Joins a mower's plastic cutting disc to the motor shaft. Datum: the disc's mounting face, z up, mm.
- Shaft: 8 across, comes down to 0.5; a flat, 1 deep and 6 long, centred at 10.5
- Disc: a round well, 26.2 across and 8 deep, with a 3 mm floor; three 4.5 holes at 8.5 radius, 120° apart
- Fixed motor housing above, from 15
- 3,000 rpm; 0.5 N m when braked or blocked; a lost blade leaves about 20 N turning with the disc
- Wet grass; the disc must come off from below with a hand tool
- 20,000 per year

At 3,000 rpm the disc has to run true, so bore, outside and seat must share one axis. Turning and reaming them in one chucking does that. Aluminium 6061 cuts fast, resists wet grass and holds threads better than the disc's plastic would.

The hub is 26 mm across and drops into the disc's well with 0.2 mm of play, which centres the disc. It is 14 mm high and stays 1 mm below the motor housing.

Three M4 threads at 8.5 mm radius leave 2.5 mm of metal both to the bore and to the outside. The disc's screws enter them from below.

A radial M4 set screw at 10.5 mm meets the shaft's flat. That height is just above the disc's well, so a key reaches it with the disc on. It sits midway between two of the threads. The braking torque of 0.5 N m is 125 N at the shaft's surface.

CAD program (build123d, mm):

```python
"""Disc hub. Along z from the face that the disc is screwed to."""

import math
from build123d import *

SPINDLE_D = 8
DISC_SEAT = 30
DISC_SCREW_R = 8.5
HUB_D, HUB_TOP, SET_SCREW_Z = 26, 44, 40.5


def polar(radius, angle):
    return radius * math.cos(math.radians(angle)), radius * math.sin(math.radians(angle))


def slope(angle):
    return math.tan(math.radians(angle))


def outline(corners, inset=0, z=0):
    """The closed wire through rounded corners, drawn inset inside them at height z."""
    if sum(a[0] * b[1] - b[0] * a[1] for a, b in zip(corners, corners[1:] + corners[:1])) < 0:
        corners = corners[::-1]
    spots, turns = [Vector(c[0], c[1], z) for c in corners], []
    for k, corner in enumerate(corners):
        come, go = (spots[k] - spots[k - 1]).normalized(), (spots[(k + 1) % len(spots)] - spots[k]).normalized()
        bend = math.atan2(come.cross(go).Z, come.dot(go))
        inward = Vector(0, 0, 1).cross(come + go).normalized()
        tip = spots[k] + inward * (inset / math.cos(bend / 2))
        if len(corner) < 3 or not corner[2] or abs(bend) < 1e-6:
            turns.append([tip])
            continue
        radius = max(corner[2] - math.copysign(1, bend) * inset, 0.3)
        leg = radius * math.tan(abs(bend) / 2)
        turns.append([tip - come * leg, tip + inward * math.copysign(radius / math.cos(bend / 2) - radius, bend), tip + go * leg])
    edges = []
    for turn, after in zip(turns, turns[1:] + turns[:1]):
        if len(turn) > 1:
            edges.append(Edge.make_three_point_arc(*turn))
        edges.append(Edge.make_line(turn[-1], after[0]))
    return Wire(edges)


def cone(d, z0, z1, draft=0):
    """A round of diameter d at z0, narrowing by the draft to z1."""
    base = Plane((0, 0, z0), x_dir=(1, 0, 0), z_dir=(0, 0, z1 - z0))
    if not draft:
        return Solid.make_cylinder(d / 2, abs(z1 - z0), base)
    return Solid.make_cone(d / 2, d / 2 - abs(z1 - z0) * slope(draft), abs(z1 - z0), base)


def turned(section):
    """A section (radius, z) revolved about z."""
    return Solid.revolve(Plane.XZ * Face(outline(section)), 360, Axis.Z)


class Bore(BasePartObject):
    """Round hole from its mouth at z0 to z1, with a lead-in if one is given."""

    def __init__(self, d, z0, z1, draft=0, lead=0):
        way, end = math.copysign(lead, z1 - z0), d / 2 - abs(z1 - z0) * slope(draft)
        shape = turned([(0, z0), (d / 2 + lead, z0), (d / 2, z0 + way), (end, z1), (0, z1)]) if lead else cone(d, z0, z1, draft)
        super().__init__(shape, mode=Mode.SUBTRACT)


class Revolved(BasePartObject):
    """A section revolved about z."""

    def __init__(self, section, mode=Mode.ADD):
        super().__init__(turned(section), mode=mode)


END_VIEW = Plane.YZ
BLADE_ANGLES = (60, 180, 300)
DISC_SCREWS = [polar(DISC_SCREW_R, a + 60) for a in BLADE_ANGLES]

high, r = HUB_TOP - DISC_SEAT, HUB_D / 2
with BuildPart() as hub:
    Revolved([(SPINDLE_D / 2, 0), (r - 0.5, 0), (r, 0.5), (r, high - 0.5), (r - 0.5, high), (SPINDLE_D / 2 + 0.5, high), (SPINDLE_D / 2, high - 0.5)])
    with Locations(*DISC_SCREWS):
        Bore(4, 0, high)
    with Locations(END_VIEW * Location((0, SET_SCREW_Z - DISC_SEAT))):
        Bore(4, -r, 0)

result = hub.part
```
